- Front half of an air cylinder's piston. Datum: its front face, positive to the rear.
- Runs in a 63 mm bore without touching; a separate ring on the rear half guides it.
- Rod: 20 mm, with an O-ring 4.5 mm from its end. The end must seat at -3.5. An M12 screw from behind clamps rod and both halves with about 12,500 N.
- Piston seal: needs a 54 mm seat, 4 mm wide.
- Behind: a ring magnet 57 x 41 x 5 from 7.5 to 12.5, and the rear half, which has a 24 mm centring hole and seats at 16.2.
- At the front stop the face meets a rubber ring, 45 to 57 mm across. A cushion seal made for a 33 mm shaft must be engaged for the last 20 mm; the cap leaves 26 mm of depth.
- 1.0 MPa, 3,117 N, -20 to 70 °C.
- 20,000 a year.

Rod seat, seal groove and cushion sleeve must share one axis, so I turn them in one chucking from 6061-T6 bar. It is light and strong enough for the rod's end: 12,500 N of clamping and 3,117 N of thrust on about 149 mm² give 105 MPa.

The outside is 62.2 mm, 0.4 mm clear of the bore all round. The seal groove starts 2 mm behind the face.

A 33 mm sleeve runs 24 mm forward, 2 mm short of the cap's floor. Its front 13 mm tapers to 32.6 mm with a rounded tip, so that it enters the cushion seal without cutting it. The rod's bore runs through the sleeve and has a shallow lead-in for the O-ring.

A shallow groove in the face, 41 mm in mean diameter, spreads the air when the piston starts back. Behind, a 40.6 mm hub centres the magnet and a 23.95 mm pilot centres the rear half.

CAD program (FreeCAD, mm):

```python
"""Piston."""

import math

import FreeCAD as App
import Part
from FreeCAD import Vector

LEAD_IN = 0.5
SEAL_LEAD, SEAL_LEAD_L = 0.5, 1.5  # the shallow chamfer that a seal is pushed past
ROD_D = 20
PISTON_D = 62.2
SLEEVE_D, SLEEVE_L, SLEEVE_TIP_D, SLEEVE_TAPER_L = 33, 24, 32.6, 13
SLEEVE_TIP_R, SLEEVE_ROOT_R = 2, 0.6
ROD_SEAT = 3.5  # the rod ends so far before the piston's face
SEAL_AT, SEAL_GROOVE_W, SEAL_GROOVE_D = 2, 4, 54
WEAR_AT = 7.5
MAGNET_ID = 41
MAGNET_T = 5
MAGNET_PLAY = 0.2
PILOT_D, PILOT_L, PILOT_PLAY = 24, 3.5, 0.05
FACE_GROOVE_D, FACE_GROOVE_R, FACE_GROOVE_DEPTH = 41, 2.5, 1.2  # spreads the air over the piston's face
SCREW_CLEAR_D = 13
HUB_Z = WEAR_AT + MAGNET_T
FLANGE_Z = HUB_Z + MAGNET_PLAY
PILOT_Z = FLANGE_Z + PILOT_L  # the piston's rear half seats here, straight under the screw's head


def section(points, rounds=()):
    """A half section through (radius, height) points; rounds: (point, radius) for each corner that is rounded."""
    radii = dict(rounds)
    corners = [Vector(x, 0, z) for x, z in points]
    bends = []  # the points that the outline takes at each corner: one, or three on an arc
    for i, corner in enumerate(corners):
        radius = radii.get(points[i])
        if radius is None:
            bends.append([corner])
            continue
        back = (corners[i - 1] - corner).normalize()
        ahead = (corners[(i + 1) % len(corners)] - corner).normalize()
        angle = back.getAngle(ahead) / 2
        inward = (back + ahead).normalize()
        start = corner + back * (radius / math.tan(angle))
        middle = corner + inward * (radius / math.sin(angle) - radius)
        end = corner + ahead * (radius / math.tan(angle))
        bends.append([start, middle, end])
    edges = []
    for i, bend in enumerate(bends):
        edges.append(Part.LineSegment(bends[i - 1][-1], bend[0]).toShape())
        if len(bend) == 3:
            edges.append(Part.Arc(*bend).toShape())
    return Part.Face(Part.Wire(edges))


r, sleeve, seat, hub = PISTON_D / 2, SLEEVE_D / 2, ROD_D / 2, MAGNET_ID / 2 - MAGNET_PLAY
pilot = (PILOT_D - PILOT_PLAY) / 2
tip = (SLEEVE_TIP_D / 2, -SLEEVE_L)
half = section([
    (seat + SEAL_LEAD, -SLEEVE_L), tip, (sleeve, SLEEVE_TAPER_L - SLEEVE_L), (sleeve, 0), (r - LEAD_IN, 0), (r, LEAD_IN),
    (r, SEAL_AT), (SEAL_GROOVE_D / 2, SEAL_AT), (SEAL_GROOVE_D / 2, SEAL_AT + SEAL_GROOVE_W), (r, SEAL_AT + SEAL_GROOVE_W),
    (r, WEAR_AT), (hub, WEAR_AT), (hub, HUB_Z - LEAD_IN), (hub - LEAD_IN, HUB_Z),
    (pilot, HUB_Z), (pilot, PILOT_Z - LEAD_IN), (pilot - LEAD_IN, PILOT_Z), (SCREW_CLEAR_D / 2, PILOT_Z),
    (SCREW_CLEAR_D / 2, -ROD_SEAT), (seat, -ROD_SEAT), (seat, SEAL_LEAD_L - SLEEVE_L),
], [(tip, SLEEVE_TIP_R), ((sleeve, 0), SLEEVE_ROOT_R)])
piston = half.revolve(Vector(0, 0, 0), Vector(0, 0, 1), 360)
piston = piston.cut(Part.makeTorus(FACE_GROOVE_D / 2, FACE_GROOVE_R, Vector(0, 0, FACE_GROOVE_DEPTH - FACE_GROOVE_R)))

result = piston
Part.show(result)
```
